- Carries a servo motor's magnets and encoder disc, and is its output.
- Datum: mounting face; plus is rearward.
- Output: 14 h6, tip at -30 mm, key 5 x 5 x 20 centred at -17.5 mm, seat 3 deep.
- Front cover: 15.8 mm hole at about -2 mm.
- Front bearing: 15 mm bore, 0.4 to 11.4 mm; a washer pushes it rearward with 110 N.
- Magnet rings: 20 mm bore, 21.5 to 73.5 mm, bonded with 0.1 mm of adhesive.
- Stator and resin: 26.2 mm bore.
- Rear bearing: 12 mm bore, 84 to 92 mm; it locates the shaft.
- Encoder hub: 10 mm bore, 6 deep, clamped on the rear bearing's inner ring over a shim of 0.1 to 1 mm.
- Loads: 245 N across at -17.5 mm, 74 N either way along the axis, 3.82 N m peak.
- 4500 r/min, low inertia.
- 50,000 a year.

Bending peaks at the front bearing: 245 N x 23.4 mm on a 15 mm section is 17 MPa. Peak torque puts 3820 / 5.3 = 720 N on the keyway's side, 15 x 2.5 mm: about 19 MPa. C45 as delivered is ample. The shaft is turned from bar, milled for the key, and ground between centres so that all journals share one axis. For this it has a centre hole in its tip, and on the M3 hole in the rear end a 60 degree countersink, 5 mm across and so 1.7 mm deep: a plain mouth would give the grinder's centre no true seat. Below the countersink, 5.8 mm of thread are left for the screw.

The diameters fall away from the middle, so each piece slides on from its own end. The rings go on from the rear over a 19.8 mm seat, up to a 22 mm collar. The front bearing meets a 19 mm shoulder, the rear one the end of a 15 mm neck. A relief 0.1 mm deep lets the grinding wheel run out there.

The rear journal stops 0.5 mm inside its bearing. The 9.98 mm stub ends at 97.8 mm, short of the hub's floor with any shim, so the M3 screw in its end clamps the inner ring.

CAD program (CadQuery, mm):

```python
"""Shaft. Origin in the plane of the mounting face; the keyway looks along +x."""

import math
import cadquery as cq

LEAD_IN = 0.3
M3 = 3
M3_CORE = 2.5
DRILL_POINT = 118
FRONT_BEARING = (15, 35, 11)  # 6202-2Z C3, for a tight and warm inner ring; its outer ring slides
CAP_T = 0.8
CAP_CUP_DEEP = 2
WASHER_HIGH = 1.6
WASHER_AT = CAP_T - CAP_CUP_DEEP
FRONT_BEARING_AT = WASHER_AT + WASHER_HIGH
SHEETS = 104
SHEET_T = 0.5
STACK_AT, STACK = 21.5, SHEETS * SHEET_T
STACK_END = STACK_AT + STACK
SHAFT_D, SHAFT_OUT, COLLAR_OUT = 14, 30, 5
KEY_WIDE, KEY_LONG, KEY_SEAT, KEY_FROM_TIP = 5, 20, 3, 2.5
KEY_AT = KEY_FROM_TIP + KEY_LONG / 2 - SHAFT_OUT
KEYWAY_WIDE = KEY_WIDE - 0.02
BEARING_FIT = 0.01  # k5 journals
SHOULDER_D, MAGNET_STOP_D, MAGNET_STOP_LONG, NECK_D, STUB_D = 19, 22, 2, 15, 10
ROOT_R, SHAFT_CHAMFER = 0.3, 0.5
RELIEF_LONG, RELIEF_DEEP, RELIEF_ANGLE = 1.2, 0.1, 15  # for the grinding wheel, at the rear bearing's shoulder
STUB_THREAD, STUB_DRILL = 7.5, 9
CENTRE_D, CENTRE_ANGLE = 4, 60  # centre hole in the tip
STUB_CENTRE_D = 5  # countersink on the stub's thread: the grinder's other centre
MAGNET_BORE = 20
GLUE_LINE = 0.1
REAR_BEARING = (12, 28, 8)
REAR_BEARING_AT = 84
REAR_FLOOR_AT = REAR_BEARING_AT + REAR_BEARING[2]
STUB_AT = REAR_FLOOR_AT - 0.5
DISC_HUB_GRIP = 6
STUB_PLAY = 0.02
SHAFT_END_AT = REAR_FLOOR_AT + DISC_HUB_GRIP - 0.2  # short of the hub's floor with any shim, so that the hub's screw clamps the bearing's inner ring


def slope(angle):
    return math.tan(math.radians(angle))


def turned(corners, z=0):
    """Half a section (radius, z), revolved about z."""
    return (
        cq.Workplane("XZ", origin=(0, 0, z))
        .polyline(corners)
        .close()
        .revolve(360, (0, 0, 0), (0, 1, 0))
    )


SHAFT_STEPS = [
    (SHAFT_D, -COLLAR_OUT),
    (FRONT_BEARING[0] + BEARING_FIT, FRONT_BEARING_AT + FRONT_BEARING[2]),
    (SHOULDER_D, STACK_AT - MAGNET_STOP_LONG),
    (MAGNET_STOP_D, STACK_AT),
    (MAGNET_BORE - 2 * GLUE_LINE, STACK_END),
    (NECK_D, REAR_BEARING_AT),
    (REAR_BEARING[0] + BEARING_FIT, STUB_AT),
    (STUB_D - STUB_PLAY, SHAFT_END_AT),
]

# Every high step has a chamfer on its edge and a radius at its root, and a low one is a plain bevel.
corners = [(SHAFT_D / 2 - SHAFT_CHAMFER, -SHAFT_OUT), (SHAFT_D / 2, SHAFT_CHAMFER - SHAFT_OUT)]
roots = []
for (d, z), (next_d, _) in zip(SHAFT_STEPS, SHAFT_STEPS[1:]):
    small, large, way = min(d, next_d) / 2, max(d, next_d) / 2, 1 if next_d > d else -1
    if large - small < 1:
        step = [(small, z), (large, z + way * (large - small) / slope(30))]
    else:
        step = [(small, z), (large - LEAD_IN, z), (large, z + way * LEAD_IN)]
        roots.append((small, z))
    corners += step[::way]
end = SHAFT_STEPS[-1][0] / 2
corners += [(end, SHAFT_END_AT - SHAFT_CHAMFER), (end - SHAFT_CHAMFER, SHAFT_END_AT)]

# The relief in the rear journal (radius, z): down its run-out, along its floor and up the shoulder.
journal, run = (REAR_BEARING[0] + BEARING_FIT) / 2, 1 / slope(RELIEF_ANGLE)
relief_floor, relief_end = journal - RELIEF_DEEP, REAR_BEARING_AT + RELIEF_LONG
relief = turned([
    (journal + LEAD_IN, relief_end + LEAD_IN * run),
    (relief_floor, relief_end - RELIEF_DEEP * run),
    (relief_floor, REAR_BEARING_AT),
    (NECK_D / 2, REAR_BEARING_AT),
])


def is_root(edge):
    """The inner circle in the plane of a high step."""
    return any(abs(edge.Center().z - z) < 0.01 and edge.radius() < r + 0.01 for r, z in roots)


shaft = (
    turned([(0, -SHAFT_OUT), *corners, (0, SHAFT_END_AT)])
    .cut(relief)
    .edges("%CIRCLE")
    .filter(is_root)
    .fillet(ROOT_R)
)

tip_centre = turned([(0, 0), (CENTRE_D / 2, 0), (0, CENTRE_D / 2 / slope(CENTRE_ANGLE / 2))], -SHAFT_OUT)

# The stub's thread over its tap drill, with the countersink at its mouth.
stub_hole = turned(
    [
        (0, 0),
        (STUB_CENTRE_D / 2, 0),
        (M3 / 2, -(STUB_CENTRE_D - M3) / 2 / slope(CENTRE_ANGLE / 2)),
        (M3 / 2, -STUB_THREAD),
        (M3_CORE / 2, -STUB_THREAD),
        (M3_CORE / 2, -STUB_DRILL),
        (0, -STUB_DRILL - M3_CORE / 2 / slope(DRILL_POINT / 2)),
    ],
    SHAFT_END_AT,
)

keyway = (
    cq.Workplane("YZ")
    .workplane(offset=SHAFT_D / 2 - KEY_SEAT)
    .center(0, KEY_AT)
    .slot2D(KEY_LONG, KEYWAY_WIDE, 90)
    .extrude(KEY_SEAT)
)

result = shaft.cut(tip_centre).cut(stub_hole).cut(keyway)
```
